A soft silicone duct carries dirty air through a wall into a robot vacuum's bin, and something rigid must hold it in that wall. The hole is a slot with round ends, 83 by 21 mm, through 2 mm of plastic. The silicone lining it is moulded 83.6 by 21.6 mm outside, 0.3 mm a side larger than the hole, has a bore of 79.4 by 17.4 mm and ends in a 0.8 mm flange on the wall's bin side. From the wall's face under that flange, the duct's first fold starts 3.7 mm back, and the bin's front passes 2 mm ahead. A foam seal surrounds the flange, with an opening of 84.9 by 22.9 mm. Suction reaches 3,500 Pa and pulls the duct's long sides inward. Hair and crumbs pass through. One per robot, 50,000 a year.

The collar is a rigid sleeve pushed into the silicone from the bin's side. Its outside is about 79.9 by 17.9 mm, some 0.25 mm a side larger than the bore, so it squeezes the silicone against the hole and needs no screws or glue. Its wall, about 1.7 mm thick, backs the long flat sides that suction would otherwise draw in.

The front edge is bevelled by 0.5 mm over 0.8 mm, so it enters without cutting the silicone. The sleeve ends 3.3 mm behind the wall's face, short of the first fold, which stays free to move.

A flange 0.9 mm thick covers the duct's own flange and stops the collar at its depth. It stays inside the foam seal and 0.3 mm clear of the bin. The opening left is about 76.4 by 14.4 mm, with no step facing the flow except the front edge. ABS is stiff enough, and a plain two-part mould makes it.

CAD program (build123d, mm):

```python
"""Duct collar. Pressed into the bellows from the bin's bay, it squeezes them in the wall and holds their long sides against the suction."""

import math
from build123d import *

DRAFT = 0.6
NOZZLE = (80, 18)
SEAL_Y = 69.9
BAY_Y = 71


def sin(a):
    return math.sin(math.radians(a))


def tan(a):
    return math.tan(math.radians(a))


def poly(points, r=0):
    """A polygon, its corners rounded by r."""
    if not r:
        return Face(Wire.make_polygon(points))
    edges, ends = [], []
    for a, b, c in zip(points[-1:] + points[:-1], points, points[1:] + points[:1]):
        a, b, c = Vector(*a), Vector(*b), Vector(*c)
        u, v = (a - b).normalized(), (c - b).normalized()
        half = u.get_angle(v) / 2
        reach = r / tan(half)
        ends.append((b + u * reach, b + (u + v).normalized() * (r / sin(half) - r), b + v * reach))
    for (a, mid, b), (c, _, _) in zip(ends, ends[1:] + ends[:1]):
        edges += [Edge.make_three_point_arc(a, mid, b), *([Edge.make_line(b, c)] if (b - c).length > 1e-6 else [])]
    return Face(Wire(edges))


def prism(outline, z0, z1, lean=DRAFT):
    """An outline raised from z0 to z1, where it is smaller by the draft."""
    solid = Solid.extrude(outline.moved(Pos(0, 0, z0)), (0, 0, z1 - z0))
    sides = [f for f in solid.faces() if abs(f.normal_at().Z) < 0.5]
    return solid.draft(sides, Plane((0, 0, z0), z_dir=(0, 0, z1 - z0)), lean) if lean else solid


def across(outline, x0, x1, lean=0):
    """An outline in y and z, drawn along x."""
    return prism(outline, x0, x1, lean).moved(Plane.YZ.location)


def turned(profile, start=0, end=360):
    """A profile of (r, z) turned about z, between two angles measured from -y toward +x."""
    face = profile if isinstance(profile, Face) else poly(profile)
    return Solid.revolve(face.moved(Plane.XZ.location), end - start, Axis.Z).moved(Rot(0, 0, start - 90))


def placed(places, *solids):
    return [solid.moved(place) for place in places for solid in solids]


def join(*solids):
    add(list(solids))


def round_nozzle(profile):
    """A profile of (distance outside an 80 x 18 slot with round ends, y) swept round that slot.

    In the profile y grows toward the bin. In the solid z = 0 is the wall's face under the duct's flange (y = SEAL_Y), and z grows away from the bin."""
    r, half = NOZZLE[1] / 2, (NOZZLE[0] - NOZZLE[1]) / 2
    face = poly([(r + by, SEAL_Y - y) for by, y in profile])
    side, end = across(face, -half, half), turned(face, 0, 180).moved(Pos(half, 0))
    return Part() + placed([Rot(0, 0, 0), Rot(0, 0, 180)], side, end)


FLANGE_Y = SEAL_Y + 0.8
FOLD_END = BAY_Y - 4.8

front, rear = FOLD_END + 0.4, FLANGE_Y + 0.9
with BuildPart() as collar:
    join(round_nozzle([(-1.7, front), (-0.6, front), (-0.1, front + 0.8), (-0.05, FLANGE_Y), (2.2, FLANGE_Y), (2.2, rear), (-1.8, rear)]))

result = collar.part
```
